A child's finger moves a small slide switch inside a toy's battery housing by means of this part. Heights are from the switch's top face. The switch's lever is 1.5 mm square, stands 3 mm high and travels 2 mm each way from its middle, against about 2 N. Above it the housing has a slot 9.2 mm long and 4.4 mm wide, and its outer skin lies at about 7.2 mm. Under the slot two rails run along its sides, 4.6 mm apart, with their lower edges at 1.8 mm. The part must stay in when a child pulls at it. It is assembled from below the slot, used indoors, and needed 100,000 times a year.

Pulling is the hard case, since a press fit on a 1.5 mm lever won't hold against a child. So the knob has a foot, 6.8 mm wide and 1.2 mm thick, that catches under both rails with 0.3 mm of room above it.

The stem is 3.8 mm wide in the 4.4 mm slot. It is 4.6 mm long, which with 4 mm of travel uses 8.6 of the slot's 9.2 mm, so the switch's own stops end the movement.

The knob is 9 mm high and starts 0.3 mm above the switch. Its round top therefore stands about 2 mm proud of the skin, enough for a fingertip. A socket 1.46 mm square and 3 mm deep grips the lever.

It is moulded in ABS and parted at the foot's underside, where the core forms the socket.

CAD program (CadQuery, mm):

```python
"""Switch knob. z = 0 is its underside, 0.3 above the switch's top face; x runs along the slot.
KNOB_TOP, BOARD_Z and KNOB_Z are heights from the housing's axis, which lies 10.7 below the switch's top face."""

import cadquery as cq

DRAFT = 0.6
RUN = 0.3  # gap between the switch's top face and the knob
SWITCH_H = 3.5
LEVER = 1.5
LEVER_H = 3
KNOB_D = 4.6
KNOB_W = 3.8
KNOB_TOP = 20
KNOB_FOOT_W, KNOB_FOOT_T = 6.8, 1.2
BOARD_Z = 6.2
BOARD_T = 1
KNOB_Z = BOARD_Z + BOARD_T + SWITCH_H + RUN

height = KNOB_TOP - KNOB_Z
part = (
    cq.Workplane("XZ")
    .moveTo(-KNOB_D / 2 - 0.1, 0)
    .lineTo(KNOB_D / 2 + 0.1, 0)
    .lineTo(KNOB_D / 2, height - KNOB_D / 2)
    .threePointArc((0, height), (-KNOB_D / 2, height - KNOB_D / 2))
    .close()
    .extrude(KNOB_W / 2, both=True)
)
part = part.intersect(cq.Workplane("XY").rect(2 * KNOB_D, KNOB_W).extrude(height + 1, taper=DRAFT))

foot = cq.Workplane("XY").rect(KNOB_D + 0.4, KNOB_FOOT_W).extrude(KNOB_FOOT_T)
part = part.union(foot)  # it can't be pulled out of the slot

grip = LEVER / 2 - 0.02
part = part.cut(cq.Workplane("XY").rect(2 * grip, 2 * grip).extrude(LEVER_H))

result = part
```
